A drone's 4 kg battery slides in toward the tail and is kept there by a flat plastic spring, which a thumb presses down to release it. Design the catch on that spring.

Datum: the lower front edge of the battery's toe when home.
- The spring's top face lies 6.2 mm below the datum. It is 38 mm wide, and tilts 7° to the pack, rising toward the tail.
- Four 2.2 mm tapping screws enter it 11 and 28 mm in front of the datum, 15 mm to each side.
- The toe is 52 mm wide. Its front face slopes back by 25° over its first 6 mm of height.
- An arriving pack must press the catch down unaided.
- A 118 N pull on the pack must not open it.
- Up to 1.5 mm of play is allowed.
- 3,000 a year; dusty.

The spring opens downward, so a pull on the pack must never push the catch down. I lean its face back over the toe at the toe's own 25°. A 118 N pull then also lifts the catch, by 118 × tan 25° = 55 N, and holds it shut.

The face is 22 mm wide and stands 10 mm above the spring, which brings its tip 4 mm above the toe's lower edge. It leaves 1.2 mm of play.

Behind the face three ribs, 2.2 mm thick, slope down toward the front at about 22° to the spring, or about 30° to the pack's path. They brace the face and form the ramp that an arriving pack rides over.

A 38 × 28 mm base, 2.5 mm thick, takes the four screws. It ends where the face begins to overhang, so a plain two-plate mould can reach under the overhang. Glass-filled nylon gives the stiffness.

The model, in FreeCAD:

```python
"""Battery catch. Its face overhangs the battery's toe, so that a pull on the pack doesn't bend the latch open; its back is the lead-in.
Drawn with the spring level: x runs along it toward the tail, its top face is at z = 5, and the brief's datum lies at x = -164.7, z = 11.2."""

import math
import FreeCAD as App
import Part
from FreeCAD import Vector

DRAFT = 1
HOPPER_TOP = 358
HOPPER_SLOPE = 7
FOAM_GAP = 1
BATTERY_SIZE = (195, 151, 68)
BATTERY_REAR = 62
BATTERY_Z = 350
TRAY_WALL = 2.5
LATCH_T = 2.5
BATTERY_TOE = 32
LATCH_CATCH = 4
LATCH_UNDERCUT = 25
LATCH_PLAY = 1.2
CATCH_W, CATCH_L = 38, 28


def tan(degrees):
    return math.tan(math.radians(degrees))


ROOF = App.Placement(Vector(0, 0, HOPPER_TOP), App.Rotation(Vector(0, 1, 0), -HOPPER_SLOPE))
TRAY = ROOF * App.Placement(Vector(0, 0, FOAM_GAP), App.Rotation())
BATTERY_FRONT = BATTERY_REAR - BATTERY_SIZE[0]


def rectangle(x0, x1, y0, y1, z, radius):
    """The outline of a rectangle with rounded corners, at height z."""
    corners = [(x1 - radius, y1 - radius, 0), (x0 + radius, y1 - radius, 90),
               (x0 + radius, y0 + radius, 180), (x1 - radius, y0 + radius, 270)]
    arcs = []
    for cx, cy, start in corners:
        angles = [math.radians(start + turn) for turn in (0, 45, 90)]
        arcs.append(Part.Arc(*[Vector(cx + radius * math.cos(a), cy + radius * math.sin(a), z) for a in angles]))
    edges = []
    for i, arc in enumerate(arcs):
        edges += [Part.LineSegment(arcs[i - 1].EndPoint, arc.StartPoint).toShape(), arc.toShape()]
    return Part.Wire(edges)


def block(x0, x1, y0, y1, z0, z1, radius, draft):
    """A block with rounded upright edges; draft narrows it toward z1."""
    d = abs(z1 - z0) * tan(draft)
    near = rectangle(x0, x1, y0, y1, z0, radius)
    far = rectangle(x0 + d, x1 - d, y0 + d, y1 - d, z1, radius - d)
    return Part.makeLoft([near, far], True, True)


LATCH_TOP = TRAY_WALL + LATCH_T
CATCH_TIP = TRAY.inverse().multVec(Vector(BATTERY_FRONT - BATTERY_TOE + LATCH_CATCH * tan(LATCH_UNDERCUT) - LATCH_PLAY, 0, BATTERY_Z + LATCH_CATCH))
CATCH_X = CATCH_TIP.x - (CATCH_TIP.z - LATCH_TOP) * tan(LATCH_UNDERCUT + HOPPER_SLOPE)
CATCH_SCREWS = [(CATCH_X - x, side * (CATCH_W / 2 - 4)) for x in (6, CATCH_L - 5) for side in (-1, 1)]

x, tip = CATCH_TIP.x, CATCH_TIP.z


def face(length, y, width):
    """A leaning wedge from the latch's top to the catch's tip, centred on y."""
    wedge = Part.makeWedge(CATCH_X - length, LATCH_TOP, -width / 2, 0.2 - width / 2, x - 2,
                           CATCH_X, tip, width / 2, width / 2 - 0.2, x)
    return wedge.rotated(Vector(0, 0, 0), Vector(1, 0, 0), 90).translated(Vector(0, y, 0))


catch = block(CATCH_X - CATCH_L, CATCH_X, -CATCH_W / 2, CATCH_W / 2, LATCH_TOP, LATCH_TOP + LATCH_T, 3, DRAFT)
catch = catch.fuse(face(3, 0, 22))
for y in (-8, 0, 8):
    catch = catch.fuse(face(20, y, 2.2))
for sx, sy in CATCH_SCREWS:
    catch = catch.cut(Part.makeCylinder(2.4 / 2, tip - LATCH_TOP, Vector(sx, sy, LATCH_TOP)))

result = catch.removeSplitter()
Part.show(result)
```
